Two cables leave the open end of a rover's beam and hang in a free loop to a wheel that steers. They must not chafe on the beam's end, nor pull on the loom inside.

- Beam: rectangular tube, 50 mm high and 30 mm wide, wall 3 mm, sawn square, outer corners 2 mm.
- Cables: 6 and 5 mm across, side by side, held by a 2.5 mm cable tie.
- They leave pointing 40 to 60° below the horizontal, away from the tyre.
- Plugs of 10 x 10 mm are drawn through after this piece is in place.
- Pull from the loop: taken as 20 N, changing direction as the wheel steers.
- Within the beam's outline, except below and beyond its end.
- Sand and dust, indoors. Eight a year.

Lining the tube's end and anchoring the cables are two jobs for one small piece with a sloping arm. At eight a year I print it in PA12 powder, which needs no mould and no supports under the slope.

A sleeve reaches 9 mm into the tube with 0.15 mm of room on each side for glue. A 1.5 mm lip covers the sawn edge, and its mouth is rounded by 2 mm where the cables could rub.

A tongue, 16 mm wide and 3 mm thick, points 50° down. Notches narrow it to 11 mm, the width of both cables together, so the tie sits tight round them and can't slide off the tip. With 20 N across it at the tie, 13 mm out, the root sees about 20 × 13 / 24 = 11 MPa.

The cables bend over both ends of the tongue's top face, and at the tip they flex whenever the wheel steers. Square edges there would chafe them, so each is rounded by 2 mm, like the mouth. Beyond the notches 1.5 mm of the tongue keeps its full thickness, as a shoulder for the tie.

The tongue starts low in the opening, which leaves about 30 mm above it for the plugs.

The part in build123d (millimetres):

```python
"""Cable guide. Its lip keeps the drive's cables off the sawn edge, its tongue takes their pull, and their plugs pass over that. The beam ends on z = 0, and y is up."""

from build123d import *

LEAD_IN = 0.5


def both(*values):
    return [side * v for v in values for side in (-1, 1)]


TIE_W = 2.5
POWER_CABLE, SIGNAL_CABLE = 6, 5
BEAM_W = 30
BEAM_H = 50
BEAM_R = 2
BEAM_WALL = 3
GUIDE_L, GUIDE_WALL, GUIDE_LIP, GUIDE_PLAY = 9, 2, 1.5, 0.15  # lines the beam's open end
TONGUE_SLOPE, TONGUE_Z, TONGUE_W, TONGUE_T, TONGUE_ROOT, TONGUE_TIE, TONGUE_TIP = 50, -15.5, 16, 3, -4, 13, 18
TONGUE_NECK = POWER_CABLE + SIGNAL_CABLE
TONGUE_EDGE = 2  # radius at both ends of its top face, where the cables bend
TONGUE = Pos(0, TONGUE_Z, 0) * Rot(TONGUE_SLOPE, 0, 0)  # z runs down its top face

w, h = (size - 2 * BEAM_WALL - 2 * GUIDE_PLAY for size in (BEAM_W, BEAM_H))
with BuildPart() as part:
    with BuildSketch():
        RectangleRounded(BEAM_W, BEAM_H, BEAM_R)
    extrude(amount=GUIDE_LIP)
    with BuildSketch():
        RectangleRounded(w, h, 1)
    extrude(amount=-GUIDE_L)
    chamfer(part.edges().group_by(Axis.Z)[0], LEAD_IN)
    with BuildSketch():
        RectangleRounded(w - 2 * GUIDE_WALL, h - 2 * GUIDE_WALL, 3)
    extrude(amount=GUIDE_L, both=True, mode=Mode.SUBTRACT)
    fillet(part.faces().sort_by(Axis.Z)[-1].inner_wires()[0].edges(), GUIDE_WALL)
    with Locations(TONGUE * Pos(0, 0, TONGUE_ROOT)):
        Box(TONGUE_W, TONGUE_T, TONGUE_TIP - TONGUE_ROOT, align=(Align.CENTER, Align.MAX, Align.MIN))
    with Locations((0, -h / 2, 0)):  # the tongue's root
        Box(TONGUE_W, h / 2 + TONGUE_Z - 0.5, TONGUE_T, align=(Align.CENTER, Align.MIN, Align.MAX))
    with Locations(*[TONGUE * Pos(x, 0, TONGUE_TIE) for x in both((TONGUE_NECK + TONGUE_W) / 2)]):  # notches for the tie
        Box(TONGUE_W, 2 * TONGUE_T, TIE_W + 0.5, mode=Mode.SUBTRACT)
    tongue_ends = [part.edges().sort_by_distance((TONGUE * Pos(0, 0, z)).position)[0] for z in (TONGUE_ROOT, TONGUE_TIP)]
    fillet(tongue_ends, TONGUE_EDGE)

result = part.part
```
